Six control terminals on each contactor need a finger-safe shroud (IP20), so 1.2 million a year. Fitters put in wires of 1 to 4 mm² from the outer end and drive the screw from the front with a 6 mm screwdriver.

Datum: the screw's axis on the terminal's front face.

- Screw and washer, already fitted: 8.8 mm wide, standing 3.9 mm forward when tight. The head is 7 mm across, its front edge rounded to a radius of 1.3 mm. The screw's end is 6.7 mm behind the face, and it must not leave its thread when undone.
- Terminal: 2 mm thick, with a screw collar to 3.5 mm behind the face. Its 13 mm wide plate ends 2.5 mm outward, and an 8 mm wide nose goes on to 4.2 mm.
- Room: 11.3 mm wide, to 5.15 mm inward, 3.5 mm back and 12.2 mm forward. Side grooves, 13.2 mm across, reach 2.2 mm ahead of the face. Everything is open at the outer end, the only way in.

Air is at up to 40 °C.

The shroud has to slide in over a screw that is already there, then keep fingers out and the screw in. I mould it in flame-retardant nylon, with a slide for the wire's mouth.

Its inner end has an opening 9.2 x 4.2 mm, which clears the 8.8 x 3.9 mm screw and washer on the way in. Two ribs, 12.8 mm across and 2 mm high, run in the grooves and hold it back when a screw pushes from behind. They stop 2.5 mm outward, so the grooves can be heat staked behind them.

The driver hole is 6.4 mm, too small for a finger or for the 7 mm head. The roof is 3.2 mm thick and stops the head after about 5.4 mm, its rounded edge 0.5 mm into the hole, with 1.3 mm of the screw still behind the terminal's face, in its thread.

The mouth is 9.2 x 3.2 mm; a solid 4 mm² wire is 2.3 mm thick. Behind it, an apron about 1 mm thick reaches 3.4 mm back to cover the terminal's live edge.

The part in CadQuery (millimetres):

```python
"""Shroud."""

import math

import cadquery as cq

DRAFT = 0.5
PLAY = 0.3
SLIP = 0.2
DRIVER = 6.4  # the way of a 6 mm screwdriver (No. 2, ISO 8764) to the terminal's screw
LUG_T = 2
LUG_W = 13
LUG_Y = (-4.5, 2.5)
LUG_NOSE = (8, 4.2)
LUG_COLLAR = 1.5
CONTROL_HEAD = (7, 2.6)
WASHER_T = 1.3
SHROUD_W, SHROUD_Y, SHROUD_H = 11, (-5, 5.4), 12
SHROUD_WALL = 0.8
SHROUD_MOUTH = (9.2, 3.2)
SHROUD_RIB = 2
SHROUD_ROOF = 3.2
PLANES = {"y": "ZX", "z": "XY"}


def span(width, middle=0):
    return middle - width / 2, middle + width / 2


def inset(ends, by):
    return ends[0] + by, ends[1] - by


def pad(x, y, z, along="z", angle=DRAFT):
    """A rectangular pad or pocket between three pairs of limits; it narrows by the draft angle on the way."""
    u, v, ends = {"y": (z, x, y), "z": (x, y, z)}[along]
    width, height, depth = u[1] - u[0], v[1] - v[0], ends[1] - ends[0]
    narrowing = 2 * abs(depth) * math.tan(math.radians(angle))
    return (
        cq.Workplane(PLANES[along])
        .workplane(offset=ends[0])
        .center(sum(u) / 2, sum(v) / 2)
        .rect(width, height)
        .workplane(offset=depth)
        .rect(width - narrowing, height - narrowing)
        .loft(ruled=True)
    )


outer, room = span(SHROUD_W), inset(span(SHROUD_W), SHROUD_WALL)
inside, back = inset(SHROUD_Y, 1), 0.1 - LUG_T - LUG_COLLAR

shroud_mouth = pad(
    span(SHROUD_MOUTH[0]), (LUG_NOSE[1], 4 * SHROUD_W), (0, SHROUD_MOUTH[1]), "y", angle=-DRAFT
)
driver_way = cq.Solid.makeCone(
    DRIVER / 2 + SHROUD_H / 2 * math.tan(math.radians(DRAFT)),
    DRIVER / 2,
    SHROUD_H / 2,
    pnt=cq.Vector(0, 0, SHROUD_H / 2),
)

shroud = (
    pad(outer, SHROUD_Y, (SHROUD_RIB, SHROUD_H))
    .union(pad(outer, SHROUD_Y, (SHROUD_RIB, 0), angle=0))
    .union(pad(span(LUG_W - SLIP), LUG_Y, (SHROUD_RIB, 0)))  # ribs that run in the terminal's grooves
    .union(pad(outer, (LUG_Y[1] + SLIP, SHROUD_Y[1]), (0, back)))  # an apron round the terminal's live edge
    .cut(pad(room, inside, (0, SHROUD_H - SHROUD_ROOF)))
    .cut(pad(room, inside, (0, back), angle=-DRAFT))
    .cut(pad(span(SHROUD_MOUTH[0]), (-SHROUD_W, 0), (0, WASHER_T + CONTROL_HEAD[1] + PLAY)))  # passes over the screw
    .cut(shroud_mouth)
    .cut(cq.Workplane(obj=driver_way))
)

result = shroud
```
